- Turns the push of a link at its top into the sideways travel of a sliding neck door at its foot.
- Datum: pivot axis, running front to rear; inboard is towards the cow.
- Link pin, 20 mm: 93 inboard, 243 above. The link pushes outward with up to 17.3 kN.
- Foot roller's pin, 30 mm seat: 125 inboard, 985 below. The door pushes back with 4.6 kN.
- Pivot bearing: bought two-bolt flange, bore 35, M12 bolts 120 apart, on the lever's rear face.
- The door frame's back passes 18.3 mm ahead of that face; beside the lever, the frame ends 95 mm below the pivot.
- Swing about 15 degrees.
- Barn slurry, daily use; 40 a year.

With 18.3 mm between bearing face and door frame, a tube or a welded box will not fit. A single 12.7 mm plate does, and leaves 5.6 mm for the door to pass. The heads of the bearing's bolts stand out 7.5 mm, but they stay some 25 mm above the frame.

All the strength must then come from width. The lever is broad round the pivot and tapers towards both pins, as the bending does. The tightest place is the neck above the bearing, about 75 mm wide: 2.3 kN m on 11,900 mm³ is some 195 MPa. S235 would have little left there, so it is S355.

The flange bearing bolts on through two 13.5 mm holes, set nearly along the lever, where the plate is longest. The centre hole is there so that the shaft touches only the bearing, even if the lever slips on its bolts: they have 0.75 mm of play in the lever and as much again in the bearing's own 13.5 mm holes. Link and door together load the pivot with about 22 kN, and two M12 bolts of class 8.8 hold only some 12 kN by friction (2 x 40 kN x 0.15), so the lever can slip by 1.5 mm. A hole of 37 mm, with 1 mm all round, would let it rub on the shaft; the hole is 40 mm and leaves 2.5 mm. Large radii join the widths without notches. Laser cutting gives the whole outline, and the pin holes are reamed after the link's fork is welded on.

CAD program (CadQuery, mm):

```python
"""Gate lever, drawn flat: x points outboard, y up, and the pivot axis is z."""

import math
import cadquery as cq

T13 = 12.7
SHAFT_BORE = 35
CLEAR = {3: 3.2, 5: 5.5, 6: 6.6, 8: 9, 10: 11, 12: 13.5}
PIN_BORE = 20
FLANGE_BOLTS = 120
LEVER_TIP, LEVER_FOOT, LEVER_BOLT_ANGLE = (-93, 243), (-125, -985), 80
FOOT_PIN_D = 30


def polar(r, degrees):
    return r * math.cos(math.radians(degrees)), r * math.sin(math.radians(degrees))


def plate(corners, t):
    """A plate centred on z = 0 from corners (x, y, radius)."""
    body = cq.Workplane("XY").polyline([(x, y) for x, y, r in corners]).close().extrude(t / 2, both=True)
    for x, y, r in corners:
        body = body.edges("|Z").edges(cq.selectors.NearestToPointSelector((x, y, 0))).fillet(r)
    return body


(tx, tz), (fx, fz) = LEVER_TIP, LEVER_FOOT
lever = plate(
    [
        (tx + 14, tz + 40, 27),
        (tx - 40, tz + 14, 27),
        (-54, 105, 80),
        (-54, -25, 80),
        (-140, -215, 150),
        (fx - 28, fz - 28, 27),
        (fx + 28, fz - 28, 27),
        (-40, -220, 150),
        (92, 8, 45),
    ],
    T13,
)
lever = (
    lever.faces(">Z")
    .workplane(origin=(0, 0, 0))
    .pushPoints([(0, 0)])
    .hole(SHAFT_BORE + 5)  # clear of the shaft even if the lever slips on its bolts
    .pushPoints([polar(s * FLANGE_BOLTS / 2, LEVER_BOLT_ANGLE) for s in (1, -1)])
    .hole(CLEAR[12])
    .pushPoints([LEVER_TIP])
    .hole(PIN_BORE)
    .pushPoints([LEVER_FOOT])
    .hole(FOOT_PIN_D)
)

result = lever
```
